This is the right upper arm of an air-driven figure, one a year. Measure down from the shoulder axis, which runs fore and aft. There the arm has 11.8 mm between two flanged bushes with 8 mm bodies; a 3 mm pin, 8 mm below the axis and 8° outward, reaches 3 mm into the arm's front and must stop it at 6° and 56° of lift. At 94.5 mm lies the elbow axis, from side to side, also with 11.8 mm between such bushes; the flange of the bush beside the forearm bears 6 mm outboard of the centreline. A lifting cylinder's rod end, with a 5.95 mm journal 9.2 mm long, enters from behind at 81 mm and pushes with 51 N. The elbow cylinder's stud stands outward at 15 mm on a 4.97 mm spigot, 12 mm long, held by an M3 set screw from behind. A 20 N tug at the wrist acts 186 mm down.

Two pivots at right angles, a journal and a stud all fit one 20 mm bar in 6061-T6, turned and then milled from its sides.

The back is flat along its whole length, 5.9 mm from the axis. It gives the shoulder bush, the rod end and the set screw one common face. A matching front flat, down to 66 mm, makes the shoulder 11.8 mm thick. At the elbow the outside is milled to 6 mm, and a 14 mm spot face inside sets that hub.

The stop is an arc groove 3.2 mm wide and 3.5 mm deep in the front face. At the end of the lift the tug alone presses its end with 3.7 N m / 8 mm = 463 N, about 50 MPa.

A notch at 81 mm thins the web to 9 mm for the journal. The tug bends it with 20 N × 105 mm = 2.1 N m, about 18 MPa.

The part in FreeCAD (millimetres):

```python
"""Right upper arm."""

import math
import FreeCAD as App
import Part
from FreeCAD import Vector

BAR_D = 20  # every limb is turned to this
BAR_EDGE = 0.8  # chamfer on the bars' ends
CENTRE_D, CENTRE_DEPTH, CENTRE_MOUTH = 2.5, 5, 4  # 60 degree centre holes
LEAD = 0.3  # lead-in of bores, spigots and threads
PAST = 30  # how far a cut runs past the bar
PIVOT_LONG = 16
PIVOT_PILOT = 2
BUSH_OD = 8
FLANGE_T = 1
END_PLAY = 0.2
HUB = PIVOT_LONG - PIVOT_PILOT - 2 * FLANGE_T - END_PLAY  # a link's thickness between its bushes
HUB_FACE_D = 14  # spot face under a bush's flange
JOURNAL_D = 6
JOURNAL_WEB = 9
NOTCH_W = 10  # notch for the rod end's screw
DOWEL_D = 3
GROOVE_W = 3.2
GROOVE_DEPTH = 3.5
ARM_TOP = 9.5
ARM_LONG = 94.5
ARM_END = 105
ARM_FRONT_END, ARM_SIDE, ARM_SIDE_END, ARM_LAP, ARM_LAP_FROM = 66, 8.5, 59, 6, 77
ARM_PIN, ARM_STUD_Z = 81, 15
ARM_SPIGOT_D = 5
ARM_SPIGOT_HOLE = 13.5
SHOULDER_SPAN = (6, 56)
SHOULDER_PIN_R = 8
SHOULDER_PIN_TURN = 8
SHOULDER_GROOVE_ARC = SHOULDER_SPAN[1] - SHOULDER_SPAN[0] - math.degrees((GROOVE_W - DOWEL_D) / SHOULDER_PIN_R)
SHOULDER_GROOVE_TURN = sum(SHOULDER_SPAN) / 2 - SHOULDER_PIN_TURN
X, Y, Z = Vector(1, 0, 0), Vector(0, 1, 0), Vector(0, 0, 1)


def flat(side, height, start, end):
    """Mills the bar's side ("+x", "-y", ...) down to that height over the axis, from z = start to end."""
    low = height if side[0] == "+" else -PAST
    if side[1] == "x":
        return Part.makeBox(PAST - height, 2 * PAST, end - start, Vector(low, -PAST, start))
    return Part.makeBox(2 * PAST, PAST - height, end - start, Vector(-PAST, low, start))


def turned(outline, at=Vector(0, 0, 0), along=Z):
    """A body of revolution from its (radius, height) outline."""
    points = [Vector(r, 0, h) for r, h in outline]
    body = Part.Face(Part.makePolygon(points + points[:1])).revolve(Vector(0, 0, 0), Z, 360)
    return body.transformed(App.Placement(at, App.Rotation(Z, along)).toMatrix())


def hole(d, depth, at, along, lead=LEAD):
    """A drilled hole, from a face at `at` inward, with its lead-in and the drill's point."""
    r = d / 2
    mouth = [(r + lead, 0), (r, lead)] if lead else [(r, 0)]
    return turned([(0, 0), *mouth, (r, depth), (0, depth + 0.3 * d)], at, along)


def spot_face(d, at, outward):
    return Part.makeCylinder(d / 2, PAST, at, outward)


def centre_hole(z, inward):
    r, mouth = CENTRE_D / 2, CENTRE_MOUTH / 2
    cone = (mouth - r) / math.tan(math.radians(30))
    outline = [(0, 0), (mouth, 0), (r, cone), (r, CENTRE_DEPTH), (0, CENTRE_DEPTH + 0.3 * CENTRE_D)]
    return turned(outline, Vector(0, 0, z), inward)


def limb(start, end):
    """The turned blank of a limb."""
    r = BAR_D / 2
    rim = [(r - BAR_EDGE, start), (r, start + BAR_EDGE), (r, end - BAR_EDGE), (r - BAR_EDGE, end)]
    return turned([(0, start), *rim, (0, end)])


def bush_seat(at, along, long):
    """The reamed bore for a pair of bushes, with a lead-in at each end."""
    r = BUSH_OD / 2
    return turned([(0, 0), (r + LEAD, 0), (r, LEAD), (r, long - LEAD), (r + LEAD, long), (0, long)], at, along)


def stop_groove(face, radius, middle, arc):
    """The groove for a stop pin, about the origin of a plane that faces into the piece."""
    def polar(r, angle):
        a = math.radians(angle)
        return Vector(r * math.cos(a), r * math.sin(a), 0)

    w = GROOVE_W / 2
    first, last = middle - arc / 2, middle + arc / 2
    inner, outer = radius - w, radius + w
    edges = [
        Part.Arc(polar(outer, first), polar(outer, middle), polar(outer, last)).toShape(),
        Part.Arc(polar(outer, last), polar(radius, last) + polar(w, last + 90), polar(inner, last)).toShape(),
        Part.Arc(polar(inner, last), polar(inner, middle), polar(inner, first)).toShape(),
        Part.Arc(polar(inner, first), polar(radius, first) + polar(w, first - 90), polar(outer, first)).toShape(),
    ]
    groove = Part.Face(Part.Wire(edges)).extrude(Vector(0, 0, GROOVE_DEPTH))
    return groove.transformed(face.toMatrix())


def make_left_upper_arm():
    arm = limb(-ARM_END, ARM_TOP)
    shoulder_face = App.Placement(Vector(0, -HUB / 2, 0), App.Rotation(-Z, -X, Y, "ZXY"))
    cuts = [
        centre_hole(-ARM_END, Z),
        flat("+y", HUB / 2, -ARM_END, ARM_TOP),
        flat("-y", HUB / 2, -ARM_FRONT_END, ARM_TOP),
        flat("+x", ARM_SIDE, -ARM_SIDE_END, ARM_TOP),
        flat("+x", ARM_LAP, -ARM_END, -ARM_LAP_FROM),
        bush_seat(Vector(0, HUB / 2, 0), -Y, HUB),
        stop_groove(shoulder_face, SHOULDER_PIN_R, SHOULDER_GROOVE_TURN, SHOULDER_GROOVE_ARC),
        spot_face(HUB_FACE_D, Vector(ARM_LAP - HUB, 0, -ARM_LONG), -X),
        bush_seat(Vector(ARM_LAP, 0, -ARM_LONG), -X, HUB),
        flat("-y", JOURNAL_WEB - HUB / 2, -ARM_PIN - NOTCH_W / 2, -ARM_PIN + NOTCH_W / 2),
        hole(JOURNAL_D, JOURNAL_WEB, Vector(0, HUB / 2, -ARM_PIN), -Y),
        hole(ARM_SPIGOT_D, ARM_SPIGOT_HOLE, Vector(ARM_SIDE, 0, -ARM_STUD_Z), -X),
        hole(3, HUB, Vector(0, HUB / 2, -ARM_STUD_Z), -Y, 0),
    ]
    for tool in cuts:
        arm = arm.cut(tool)
    return arm.removeSplitter()


part = make_left_upper_arm()

result = part.mirror(Vector(0, 0, 0), X)
Part.show(result)
```
